Limp pads and loose spring corners must not sink between the rollers of a conveyor. Design the surface that fills the gaps. Lengths are from the first ribbed roller, heights from the tops of the bearers.

- Eleven ribbed rollers lie 158.75 mm apart, with axes 42.5 mm down. Each has forty ribs, 100 mm across, 28 mm wide and 55 mm apart. The ribs must stand above the surface and carry the piece.
- Between the ribs the rollers are 79 mm across.
- Four bearers at 79, 556, 1032 and 1508 mm have M5 threads in the middle and 1000 mm to each side.
- A smooth 76 mm roller lies one pitch before the first.
- Moving posts sweep across at 1652 mm.
- Guide rollers pass 11.5 mm up.
- One per machine, 40 a year.

The ribs reach only 7.5 mm above the bearers, so the surface has to be thin. I use 1.5 mm DC01 sheet, and the ribs still stand 6 mm proud.

It has 440 windows, one for each rib. At the sheet's underside a rib is about 53 mm long, so a window of 60 x 34 mm leaves at least 3 mm on every side. The roller between the ribs stays 3 mm below the sheet. At 40 a year a laser cuts the windows without a tool.

The sheet is 2240 mm wide and 1738 mm long. Front and rear edges fold down 25 mm at a 6 mm inside radius, which stiffens them and gives the pieces a rounded edge. The rear fold ends about 9 mm before the moving posts.

Unfolded, the sheet is about 1779 mm long, and stock DC01 of this thickness is at most 1500 mm wide, so it can't be cut in one piece. I split it across at 873 mm, midway between two rollers and clear of the bearers, into parts about 989 and 790 mm long unfolded. The two parts are cut and folded, then butted and stitch-welded from below.

Twelve button screws hold it to the bearers. The bearers are welded in place and can easily stand 1 mm off, and 5.5 mm holes would give each screw only 0.25 mm of play. The holes are therefore 8 mm, which gives 1.5 mm, with washers 15 mm across and 1.2 mm thick under the heads. The heads still end 2 mm below the tops of the ribs. The deck is powder coated.

The part in build123d (millimetres):

```python
"""Deck. x runs to the rear, y up from the floor, z across.

The first ribbed roller is at x = -714.375, and the bearers' tops are at y = 880.5.
Two parts are butted at x = 158.75 and welded from below; they are drawn as one.
"""

from build123d import *

X, Y, Z = Vector(1, 0, 0), Vector(0, 1, 0), Vector(0, 0, 1)


def row(count, pitch, middle=0):
    return [middle + (k - (count - 1) / 2) * pitch for k in range(count)]


DECK_HOLE = 8  # lets each M5 screw find its bearer's thread, with a washer 15 across under its head
LINK_PITCH = 12.7
LINK_TEETH = 15
LOOP_LINKS = 40
ROLLER_COUNT = 14
ROLLER_PITCH = (LOOP_LINKS - LINK_TEETH) / 2 * LINK_PITCH
ROLLER_Y = row(ROLLER_COUNT, ROLLER_PITCH)
SKIN_BEND = 6
DECK_W, DECK_Y, DECK_Z, DECK_T, DECK_LIP = 2240, (-810, 928), 880.5, 1.5, 25
RIB_COUNT = 40
RIB_PITCH = 55
WINDOW = (34, 60)
RIBBED = ROLLER_Y[2:-1]
BEARER_Y, DECK_SCREWS = row(4, 3 * ROLLER_PITCH, ROLLER_PITCH / 2), row(3, 1000)
LOW = (Align.CENTER, Align.CENTER, Align.MIN)


def pose(point=(0, 0, 0), z=Z, x=None):
    """A place whose own z points along z; its own y points up where it can."""
    return Location(Plane(point, x_dir=x or (X if abs(z.Z) > 0.5 else Z.cross(z)), z_dir=z))


def bent_section(path, t, r):
    """Sheet t thick to the left of a path, bent to the inside radius r."""
    points = [Vector(*p) for p in path]
    ways = [(b - a).normalized() for a, b in zip(points, points[1:])]
    lefts = [Z.cross(w) for w in ways]
    others = [p + (a + b) * (t / (1 + a.dot(b))) for p, a, b in zip(points, lefts[:1] + lefts, lefts + lefts[-1:])]
    with BuildSketch() as s:
        Polygon(*points, *reversed(others), align=None)
        for k in range(1, len(points) - 1):
            turns_left = ways[k - 1].cross(ways[k]).Z > 0
            fillet(s.vertices().sort_by_distance(points[k])[0], r + t * turns_left)
            fillet(s.vertices().sort_by_distance(others[k])[0], r + t * (not turns_left))
    return s.sketch


def drill(d, mouths, way, depth):
    with Locations(*[pose(m, way) for m in mouths]):
        Cylinder(d / 2, depth, align=LOW, mode=Mode.SUBTRACT)


top = DECK_Z + DECK_T
path = [(DECK_Y[1], top - DECK_LIP), (DECK_Y[1], top), (DECK_Y[0], top), (DECK_Y[0], top - DECK_LIP)]
with BuildPart() as p:
    extrude(bent_section(path, DECK_T, SKIN_BEND), DECK_W / 2, both=True)
    drill(DECK_HOLE, [(u, top, v) for u in BEARER_Y for v in DECK_SCREWS], -Y, DECK_T)
    with Locations(*[(u, top, v) for u in RIBBED for v in row(RIB_COUNT, RIB_PITCH)]):
        Box(WINDOW[1], 4 * DECK_T, WINDOW[0], mode=Mode.SUBTRACT)

result = p.part
```
